A sheet-metal box with a camera on top stands on the flat steel deck of an outdoor robot, and this part ties the feet of its two end walls to the deck, one part along each side. Take the deck's surface and the box's middle as datum: the end walls' inner faces stand 98.5 mm either way along, and M5 screws come through them 16 mm above the deck, on a line 116 mm from the middle; they reach 7.1 mm past the inner face. The box's side wall begins at 125 mm. The deck is the lid of a sealed hull and may not be pierced. Box and camera weigh about 13 kg with their centre less than 300 mm up; allow 330 N sideways for rough ground. We need 300 a year.

The deck can't be drilled, so the bar is welded to it and must be weldable steel: S235 flat bar, 15.9 × 25.4 mm, sawn to length. It needs no other shaping than a tapped hole in each end.

It is 196.5 mm long, which leaves 0.2 mm to each wall, so the box drops over it and the screws pull the sheet up without bending it much. Centred on the screw line, its side stays 1 mm clear of the box's side wall. That leaves no room for a bead there or at the ends, so the bar is welded along its inner side only, with a fillet of 3 mm throat that stops 10 mm short of each end.

The M5 threads are 12 mm deep and blind, more than the screws reach. They sit 16 mm up in a 25.4 mm bar, well above the weld at its foot.

Sideways load tips the box about its feet: 330 × 300 / 232 = 427 N on each bar, or 213 N on each screw, which is little for M5. The lifted bar also turns about its one-sided weld: 427 × 8 + 165 × 16 = 6056 N mm on a throat 3 mm thick and 176 mm long, or 23 MPa, which is little too.

The model, in FreeCAD:

```python
"""Box bar. The origin is on the deck under the bar's middle, 116 mm to the side of the box's middle; x runs along the bar, z up."""

import math
import FreeCAD as App
import Part
from FreeCAD import Vector

T3 = 3.04
T16 = 15.88
PITCH = {3: 0.5, 4: 0.7, 5: 0.8, 6: 1, 8: 1.25, 10: 1.5, 12: 1.75, 16: 2}
SIDES = (-1, 1)  # the bar's two ends
SENSOR_BOX = (89, 292)
HATCH_SCREWS = [(44, 172), (116, 172), (116, 16)]


def tapped(d, mouth, end, y, z):
    """Blind threads from mouth to end along x, with the tap drill's run-out and point."""
    way, core = math.copysign(1, end - mouth), round(d - PITCH[d] + 0.01, 1)
    floor, point = end + way * 2 * PITCH[d], 0.3 * core
    axis = Vector(way, 0, 0)
    thread = Part.makeCylinder(d / 2, abs(end - mouth), Vector(mouth, y, z), axis)
    run_out = Part.makeCylinder(core / 2, abs(floor - end), Vector(end, y, z), axis)
    tip = Part.makeCone(core / 2, 0, point, Vector(floor, y, z), axis)
    return thread.multiFuse([run_out, tip])


reach = (SENSOR_BOX[1] - SENSOR_BOX[0]) / 2 - T3 - 0.2
bar = Part.makeBox(2 * reach, T16, 25.4, Vector(-reach, -T16 / 2, 0))
for s in SIDES:
    bar = bar.cut(tapped(5, s * reach, s * (reach - 12), 0, HATCH_SCREWS[2][1]))

result = bar
Part.show(result)
```
